Chassis for the water and electrical units of a wall-hung shower toilet; 30,000 a year. Datum: rim level, middle of the bowl's back edge; y negative forwards; (x,y,z) in mm.
- Bowl recess: x ±90, y −208 to −125; trough x −35 to 28.5, back to −90.5; floor z −41, rising 2.5° backwards. M6 nuts (±165,−34), (±133,−152), flanges 16×1.2, loosely placed; bolts with 18 mm washers. Deck open at x ±46 to ±116, y −116 to −28, and 36 round under the valve.
- Cover inside: 374 wide to y −91, 300 to −176; screws x ±140, z 36; rear windows x ±110, z 24–30; roof z 55 at the back, 53 at the front.
- Dampers, 2.5 N m: (±128.5,−97.5,29.5), (±128.5,−128.5,29.5).
- Valve, 26 square, (150,−66), spanner-tightened.
- 2.9 screws at z 11.5: valve (150,−47), (150,−85); board (−151,−79), (−41,−79), (−151,−13), (−41,−19); pump (92,−148), (124,−166); diverter (83,−49), (113,−65); meter (20,−164), (20,−140); dryer (39,−118), (99,−107).
- Others: heater (89,−11.5,13), (89,−40.5,13); tank (−62,−176,−23), (−62,−138,−23); wand (−32,−171,−21), (−32,−139,−10), (14,−124,−4); well lid (±75,−184,−1.2).
- Side board, 1.6 thick: x −180.6 to −179, y −85 to −9, from z 2.5 up. M16 mains gland (−88,−103). Dryer's air inlet from below (62.5,−60.5).
- Passages through the well's front: wand x ±7, z −33 to −17; dryer x 12.5 to 63, z −30.5 to −1.2.
- Leaks drain; board stays dry.

So many fixings at different heights, with a wet side and a dry side, suit one injection moulding. ABS V0 resists ignition near mains parts, and the general wall is 2.5 mm.

The well fills the bowl's recess with 4 mm to spare, room for a foam seal. Its floor follows the 2.5° fall to five 6 mm drain holes at the front. A 2.5 mm partition walls the board off from it. The rim has a rebate 4 mm wide and 2 mm high for a gasket on the deck.

Tall screw bosses stand on hollow 11 mm towers, and the damper pedestals are boxes open below, so that these sections stay thin. Between each box and the gasket's rebate only a fin 0.2 mm thick and 2 mm high would remain, which won't mould. So the box opens into the rebate there, and the gasket keeps its full 4 mm seat. The bolt slots measure 12 × 8 mm. With M6 bolts they allow 3 mm each way across and 1 mm fore and aft, because fired china can't place its holes closely. The 18 mm washers have to follow the bolts all the way. On pads at z 4 the front two would ride up a ledge 0.5 mm higher after 1.5 mm outwards, so the pads are level with that ledge, at z 4.5. A rib 3 mm deep behind the side board could stop the left rear washer after about 2.2 mm, so the rib is 1.9 mm deep and ends at x −177. A square collar round the valve takes the spanner's torque, which its two small screws shouldn't.

The part in FreeCAD (millimetres):

```python
"""Base."""

import FreeCAD as App
import Part
from FreeCAD import Vector
from math import copysign, radians, sqrt, tan

SIDES = (-1, 1)
DRAFT = 1
BOSS = 6.4
BOSS_H = 9
PILOT = 2.3
HALF = 190
FRONT = 610
TOP, CROWN = 58, 7800
SHOULDER = -94
CHEEK = 153
HUMP = -179
COVER_WALL = 3
WALL = 2.5
BASE_INSET = COVER_WALL + 0.5
BASE_FRONT, BASE_CHEEK, DECK = HUMP + BASE_INSET, CHEEK - BASE_INSET, WALL + BOSS_H
LIP = 9
GASKET_W = 4
REBATE = 2
WELL, TROUGH, WELL_Z, FALL = (-86, 86, -204, -129), (-31, 24.5, -140, -94.5), -37, 2.5
WELL_FLOOR = App.Placement(Vector(0, WELL[2], WELL_Z), App.Rotation(Vector(1, 0, 0), FALL))
WELL_LID_Z, WELL_SCREWS, DRAINS = -1.2, [(s * 75, -184) for s in SIDES], (-38, -22, 4, 22, 38)
PARTITION = [(-33, -5.5), (-33, -87.5), (-53, -87.5), (-53, -126), (-88, -126), (-88, -173.5)]  # keeps the mains side dry
PASSES, PASS = [(-33, -17, 21), (-33, -40, 15), (-33, -76, 42), (-43, -87.5, 44)], 12  # for leads: x, y and sill
BOLTS, BOLT_Z = [(s * x, y) for x, y in ((165, -34), (133, -152)) for s in SIDES], REBATE + WALL  # level with the ledge, so that the washers can slide
COVER_SCREWS, SNAP_X, SNAP_Z = [(s * 140, 36) for s in SIDES], 110, 24
GLAND_AT = (-88, -103)
HINGE_Y = -113
DAMPER_X, PEDESTAL_H, DAMPER_HOLES = 152.5, 29.5, [(-24, s * 15.5) for s in SIDES]
SIDE_BOARD = (9, 85)
SIDE_RIB = 30
SIDE_BOARD_X = -179
FR4 = 1.6
BOARD_AT = (-96, -46)
BOARD_HOLES = [(-55, -33), (55, -33), (-55, 33), (55, 27)]  # one stands off the pattern, so that it fits one way
SLOPE = 20
WAND_AT = (0, -194.5, -22)
WAND = App.Placement(Vector(*WAND_AT), App.Rotation(Vector(1, 0, 0), SLOPE))
FRAME_X = (-27, 9)
FRAME_Z = -9.5
FRAME_FEET = [(x, y, -7.2) for x, y in ((-32, 22), (-32, 56), (14, 72))]
ROD_X = -11
TANK_AT = (-62, -157)
TANK_EARS = [(0, s * 19) for s in SIDES]
TANK_Z = -23
HEATER = App.Placement(Vector(44, -26, 15), App.Rotation())
HEATER_FEET = [(45, s * 14.5) for s in SIDES]
VALVE_SQUARE = 26
UNITS = {  # place, screw holes
    "valve": ((150, -66), [(0, s * 19) for s in SIDES]),
    "flow meter": ((20, -152), [(0, s * 12) for s in SIDES]),
    "pump": ((108, -157), [(s * 16, -s * 9) for s in SIDES]),
    "diverter": ((98, -57), [(s * 15, -s * 8) for s in SIDES])}
TURN = 19
DRYER = App.Placement(Vector(34, -214, 0), App.Rotation(Vector(0, 0, 1), 90 - TURN)) * App.Placement(Vector(0, 0, 0), App.Rotation(Vector(1, 0, 0), 90))
DUCT_WALL = 1.8
DIP = (-17, -29)
DUCT_FEET = (92, 122)
DUCT_FOOT = 26.5


def point(place, x, y, z):
    return place.multVec(Vector(x, y, z))


def patch(x0, x1, y0, y1, r=0, inset=0):
    """A rectangular plan: its corners, counterclockwise, and their radius."""
    x0, x1 = min(x0, x1) + inset, max(x0, x1) - inset
    y0, y1 = min(y0, y1) + inset, max(y0, y1) - inset
    return [Vector(x0, y0, 0), Vector(x1, y0, 0), Vector(x1, y1, 0), Vector(x0, y1, 0)], r


def tile(x, y, w, h, r=0, inset=0):
    return patch(x - w / 2, x + w / 2, y - h / 2, y + h / 2, r, inset)


def outline(plan, inset, z):
    """The wire around a square-cornered plan at height z, drawn in by the inset."""
    corners, r = plan
    arcs = []
    for a, b, c in zip(corners[-1:] + corners[:-1], corners, corners[1:] + corners[:1]):
        u, v = (b - a).normalize(), (c - b).normalize()
        turn = u.cross(v).z  # 1 at an outer corner, -1 at an inner one
        bend = r - turn * inset if r else 0
        tip = b + (v - u) * (turn * inset) + Vector(0, 0, z)
        arcs.append((tip - u * bend, tip + (v - u) * (bend * (1 - sqrt(0.5))), tip + v * bend))
    edges = []
    for last, arc in zip(arcs[-1:] + arcs[:-1], arcs):
        edges.append(Part.makeLine(last[2], arc[0]))
        if r:
            edges.append(Part.Arc(*arc).toShape())
    return Part.Wire(edges)


def drafted(plan, z0, z1, taper=DRAFT):
    """A plan drawn from z0 to z1, narrowing by the draft on the way."""
    start = outline(plan, 0, z0)
    if not taper:
        return Part.Face(start).extrude(Vector(0, 0, z1 - z0))
    end = outline(plan, abs(z1 - z0) * tan(radians(taper)), z1)
    return Part.makeLoft([start, end], True, True)


def pegs(d, places, z0, z1, taper=0):
    r, h, way = d / 2, abs(z1 - z0), Vector(0, 0, copysign(1, z1 - z0))
    if taper:
        tip = r - h * tan(radians(taper))
        return Part.makeCompound([Part.makeCone(r, tip, h, Vector(x, y, z0), way) for x, y in places])
    return Part.makeCompound([Part.makeCylinder(r, h, Vector(x, y, z0), way) for x, y in places])


def above(place, z):
    """The space above a plane at height z of a place."""
    space = Part.makeBox(500, 500, 100)
    space.Placement = place * App.Placement(Vector(-250, -250, z), App.Rotation())
    return space


def crown(y):
    return TOP - y * y / CROWN / 2


def hood(drop):
    """The space up to `drop` below the crown that cover and lid share."""
    a, b = 10, -FRONT - 10
    rear, front = Vector(-HALF, a, crown(a) - drop), Vector(-HALF, b, crown(b) - drop)
    curve = Part.BezierCurve()
    curve.setPoles([rear, Vector(-HALF, (a + b) / 2, TOP - drop - a * b / CROWN / 2), front])
    rest = Part.makePolygon([front, Vector(-HALF, b, -10), Vector(-HALF, a, -10), rear])
    return Part.Face(Part.Wire([curve.toShape(), *rest.Edges])).extrude(Vector(2 * HALF, 0, 0))


def well(inset=0, top=REBATE):
    """The base's well for wand, tank and duct, whose floor falls to the basin"""
    x0, x1, y0, y1 = WELL[0] + inset, WELL[1] - inset, WELL[2] + inset, WELL[3] - inset
    u0, u1, v1 = TROUGH[0] + inset, TROUGH[1] - inset, TROUGH[3] - inset
    corners = [(x0, y0), (x1, y0), (x1, y1), (u1, y1), (u1, v1), (u0, v1), (u0, y1), (x0, y1)]
    plan = [Vector(x, y, 0) for x, y in corners], 4.5 - max(inset, 0)
    return drafted(plan, top, WELL_Z - 20).common(above(WELL_FLOOR, inset))


def housing(inset, z0, z1):
    r = max(4 - inset, 2.2)
    wide = drafted(patch(-HALF, HALF, 0, SHOULDER, r, inset), z0, z1)
    return wide.fuse(drafted(patch(-CHEEK, CHEEK, SHOULDER / 2, HUMP, r, inset), z0, z1)).removeSplitter()


def floor(x, y):
    sunk = any(x0 < x < x1 and y0 < y < y1 for x0, x1, y0, y1 in (WELL, TROUGH))
    return WELL_Z + (y - WELL[2]) * tan(radians(FALL)) if sunk else 0


def posts():
    """Every screw boss except the dampers' and the cover's: x, y and the height of its top."""
    tops = [point(WAND, *at) for at in FRAME_FEET]
    tops += [point(DRYER, x, DECK, s * DUCT_FOOT) for s, x in zip(SIDES, DUCT_FEET)]
    tops += [(TANK_AT[0] + x, TANK_AT[1] + y, TANK_Z) for x, y in TANK_EARS]
    tops += [(x, y, WELL_LID_Z) for x, y in WELL_SCREWS]
    tops += [point(HEATER, x, y, -2) for x, y in HEATER_FEET]
    tops += [(at[0] + x, at[1] + y, DECK) for at, holes in [*UNITS.values(), (BOARD_AT, BOARD_HOLES)] for x, y in holes]
    return tops


def front_openings():
    """The well's windows for wand and duct, and the channels and pilot holes of the pillars for the cover's screws."""
    windows = [drafted(plan, -WELL[2] + 1, -WELL[2] - 4, 0) for plan in (tile(0, -25, 14, 16, 6), patch(12.5, 63, -30.5, WELL_LID_Z))]
    channels = [drafted(patch(x - 2.3, x + 2.3, REBATE + WALL, z - 4), -HUMP - 2, -HUMP - 13, 0.5) for x, z in COVER_SCREWS]
    openings = [*windows, *channels, pegs(PILOT + 0.1, COVER_SCREWS, -HUMP - 2, -HUMP - 13, 0.5)]
    # drawn lying down, then stood up to face the front
    return [opening.rotated(Vector(0, 0, 0), Vector(1, 0, 0), 90) for opening in openings]


ledge, valve = REBATE + WALL, UNITS["valve"][0]

runs = [
    drafted(patch(a[0], b[0], a[1], b[1], inset=-WALL / 2), REBATE, TOP, 0.5)
    for a, b in zip(PARTITION, PARTITION[1:])
]
partition = runs[0]
for run in runs[1:]:
    partition = partition.fuse(run).removeSplitter()
partition = partition.common(hood(COVER_WALL + 0.3))
for x, y, sill in PASSES:
    partition = partition.cut(drafted(tile(x, y, PASS, PASS), TOP, sill))

# under the rear of the wand's frame
saddle = drafted(patch(PARTITION[0][0], FRAME_X[1], -27, -29.2), 1, TOP, 0.5).cut(above(WAND, FRAME_Z))

base = (
    housing(BASE_INSET, REBATE, LIP)
    .fuse(housing(BASE_INSET + GASKET_W, REBATE, 0))
    .cut(housing(BASE_INSET + WALL - 0.1, LIP, ledge))
    .cut(housing(BASE_INSET + GASKET_W + 2, ledge, WALL))
    .cut(drafted(patch(-HALF, SIDE_BOARD_X, -SIDE_BOARD[0] - 1, -SIDE_BOARD[1] + 1), LIP + 1, ledge, 3))
    .fuse(well())
    .cut(well(WALL, LIP))
    .cut(drafted(patch(-HALF, HALF, BASE_FRONT, -FRONT), WELL_LID_Z, LIP, 0))
    .cut(pegs(6, [(x, WELL[2] + 7) for x in DRAINS], WELL_Z, WELL_Z + 2 * WALL))
)

# front stop of the guide rod
base = base.fuse(drafted(patch(ROD_X - 1, ROD_X + 1, WELL[2] + 1.5, WAND_AT[1] - 0.6), WELL_Z + 1.5, WAND_AT[2] + 0.5, 0.5))
x, y, z = point(DRYER, 35, DIP[1] - DUCT_WALL, 0)
base = base.fuse(drafted(tile(x, y, 2, 16), floor(x, y) + 1, z, 0.5))  # carries the duct
base = base.fuse(partition).fuse(saddle)

for s in SIDES:  # damper pedestals
    plan = (s * 114, s * (BASE_CHEEK - 1.5), HINGE_Y - 23, HINGE_Y + 23)
    holes = [(s * (DAMPER_X + x), HINGE_Y + y) for x, y in DAMPER_HOLES]
    base = (
        base.fuse(drafted(patch(*plan), REBATE, PEDESTAL_H))
        .cut(drafted(patch(*plan, 1, WALL + 0.2), 0, PEDESTAL_H - WALL))
        # opens the box into the gasket's rebate, so that no fin is left between them
        .cut(drafted(patch(s * (BASE_CHEEK - GASKET_W - 1.5), s * (BASE_CHEEK - GASKET_W + 0.5), HINGE_Y - 21.3, HINGE_Y + 21.3), 0, REBATE, 0))
        .fuse(pegs(BOSS, holes, PEDESTAL_H, PEDESTAL_H - BOSS_H - 2, 0.5))
        .cut(pegs(PILOT + 0.1, holes, PEDESTAL_H, PEDESTAL_H - BOSS_H, 0.5))
    )

for x, z in COVER_SCREWS:  # pillars for the cover's screws, and snap tabs whose ramps let its rear wall pull off
    snap_x = copysign(SNAP_X, x)
    profile = [(-4.6, SNAP_Z - 1), (-2.7, SNAP_Z + 0.6), (-2.7, SNAP_Z + 1.2), (-4.6, SNAP_Z + 5.4), (-4.6, SNAP_Z - 1)]
    ramp = Part.Face(Part.makePolygon([Vector(snap_x - 5, v, w) for v, w in profile])).extrude(Vector(10, 0, 0))
    base = (
        base.fuse(drafted(patch(x - 5, x + 5, HUMP + COVER_WALL + 0.05, HUMP + 16), REBATE, z + 4))
        .fuse(drafted(tile(snap_x, -BASE_INSET - WALL / 2, 12, WALL), REBATE, SNAP_Z + 5))
        .fuse(ramp)
    )

for at in BOLTS:  # slotted pads over the flanges of the expansion nuts
    base = (
        base.fuse(drafted(tile(*at, 26, 22, 10), REBATE, BOLT_Z))
        .cut(drafted(tile(*at, 22, 18, 8.5), 0, 1.2))
        .cut(drafted(tile(*at, 12, 8, 3.9), 0, BOLT_Z, 0))
    )

# collar that takes the torque of the supply union
base = base.fuse(drafted(tile(*valve, VALVE_SQUARE, VALVE_SQUARE, 3, -0.3 - WALL), REBATE, DECK - 0.5))
base = base.cut(drafted(tile(*valve, VALVE_SQUARE, VALVE_SQUARE, 1, -0.3), DECK, 0, 0.5))

for x, y, top in posts():
    foot = floor(x, y) + REBATE
    if top - foot > BOSS_H + 4:  # a tall one stands on a hollow tower
        base = base.fuse(pegs(11, [(x, y)], foot, top - BOSS_H + 0.5, DRAFT))
        base = base.cut(pegs(7, [(x, y)], foot - WALL, top - BOSS_H - 2, DRAFT))
        foot = top - BOSS_H
    base = base.fuse(pegs(BOSS + 0.2, [(x, y)], foot, top, 0.5))
    base = base.cut(pegs(PILOT + 0.1, [(x, y)], top, foot + 0.5, 0.5))

for y in SIDE_BOARD:  # slotted posts for the side board
    base = base.fuse(drafted(tile(SIDE_BOARD_X - FR4 / 2, -y, 6.4, 5), REBATE, 22, 0.5))
slack = 0.1 + (23 - WALL) * tan(radians(0.5))  # the slot widens upwards
base = base.cut(drafted(patch(SIDE_BOARD_X - FR4, SIDE_BOARD_X, -SIDE_BOARD[0], -SIDE_BOARD[1], inset=-slack), 23, WALL, 0.5))
for x, width, top in ((1.05, 1.9, 14), (0, 6, WALL + 1.8)):  # a rib behind its keys, clear of the bolt's washer, and a foot that lets it in one way
    base = base.fuse(drafted(tile(SIDE_BOARD_X + x, -SIDE_RIB, width, 1.6), REBATE, top, 0.5))

# air inlet for the dryer, inside a kerb
base = base.fuse(drafted(tile(62.5, -60.5, 35, 31, 2), REBATE, WALL + 4))
base = base.cut(drafted(tile(62.5, -60.5, 31.4, 27.4, 1), WALL + 4, WALL))
for k in range(-2, 3):
    base = base.cut(drafted(tile(62.5 + 6.2 * k, -60.5, 4.2, 25, 1), 0, WALL, 0))

for opening in [pegs(16.4, [GLAND_AT], 0, WALL), *front_openings()]:
    base = base.cut(opening)

result = base.removeSplitter()
Part.show(result)
```
